Your part passes the spring's force into the upper eye of a shock absorber, so that the slim damper rod doesn't have to.

All heights run up from the top face of the spring's retainer plate. That plate is 5 mm thick and flat for 34 mm, with an 18.4 mm hole and a 13 mm slot to one side. The part must centre the plate and keep it from sliding out through its slot. The eye's centre is at 41 mm; the eye is a steel tube, 25 mm outside and 36 mm wide, lying crosswise. A 12 mm chromed rod runs up the middle and is already butt welded to the eye, with some flash around that weld.

Peak force is 4 kN. A spring of 55 mm bore must pass over the part. Water must not collect inside. One per shock, 20,000 yearly.

The collar slides up the rod from its free end and is arc welded to the eye all round, which also shuts water out at the top. C10C suits both this weld and cold heading, which forms flange and neck without turning them from bar.

A spigot, 18 mm across and 4.5 mm long, enters the plate's hole; it can't leave by the 13 mm slot and doesn't stick out below. The 34 mm flange above it, 4 mm thick, covers the plate's flat and passes the spring's bore. A 10 mm cone leads the force from flange to neck.

The neck is 18 mm outside with a 12.2 mm bore. At the bottom of the saddle the bore has opened to 13.4 mm; 113 mm² remain there, so 4 kN gives 35 MPa. A milled saddle seats the eye before welding. The bore widens toward the eye to clear the flash of the rod's weld.

CAD program (FreeCAD, mm):

```python
"""Eye collar. Z = 0 is the underside of the retainer plate; its top face, from which the brief's heights run, is at Z = 5."""

import FreeCAD as App
import Part
from FreeCAD import Vector

CENTRES = 372
EYE_D = 25
EDGE = 0.5
WELD_RELIEF = 1.2
RING_X = 62
RING_T = 4
SEAT_X = RING_X + 2 * RING_T
SEAT_T = 2
SPRING_X = SEAT_X + SEAT_T
SPRING_L = 258
RETAINER_X = SPRING_X + SPRING_L
RETAINER_T = 5
CROWN_H = 4
COLLAR_D, COLLAR_T, COLLAR_CONE, COLLAR_NECK, COLLAR_BORE, SADDLE_H = 34, 4, 10, 18, 12.2, 3
CROWN_X = RETAINER_X - CROWN_H
COLLAR_L = CENTRES - EYE_D / 2 - CROWN_X


def saddle(height):
    """The eye's outside, across a piece that it meets at this height."""
    return Part.makeCylinder(EYE_D / 2, 2 * EYE_D, Vector(-EYE_D, 0, height + EYE_D / 2), Vector(1, 0, 0))


def collar_outline():
    neck, rim, bore, shoulder, top = COLLAR_NECK / 2, COLLAR_D / 2, COLLAR_BORE / 2, RETAINER_T + COLLAR_T, COLLAR_L + SADDLE_H
    return [(neck - EDGE, EDGE), (neck, 2 * EDGE), (neck, RETAINER_T), (rim, RETAINER_T), (rim, shoulder), (neck, shoulder + COLLAR_CONE),
            (neck, top), (bore + WELD_RELIEF, top), (bore, top - 2 * SADDLE_H)]


start = (COLLAR_BORE / 2, EDGE)
profile = Part.makePolygon([Vector(x, 0, z) for x, z in [start, *collar_outline(), start]])
collar = Part.Face(profile).revolve(Vector(0, 0, 0), Vector(0, 0, 1), 360)
collar = collar.cut(saddle(COLLAR_L))

result = collar
Part.show(result)
```
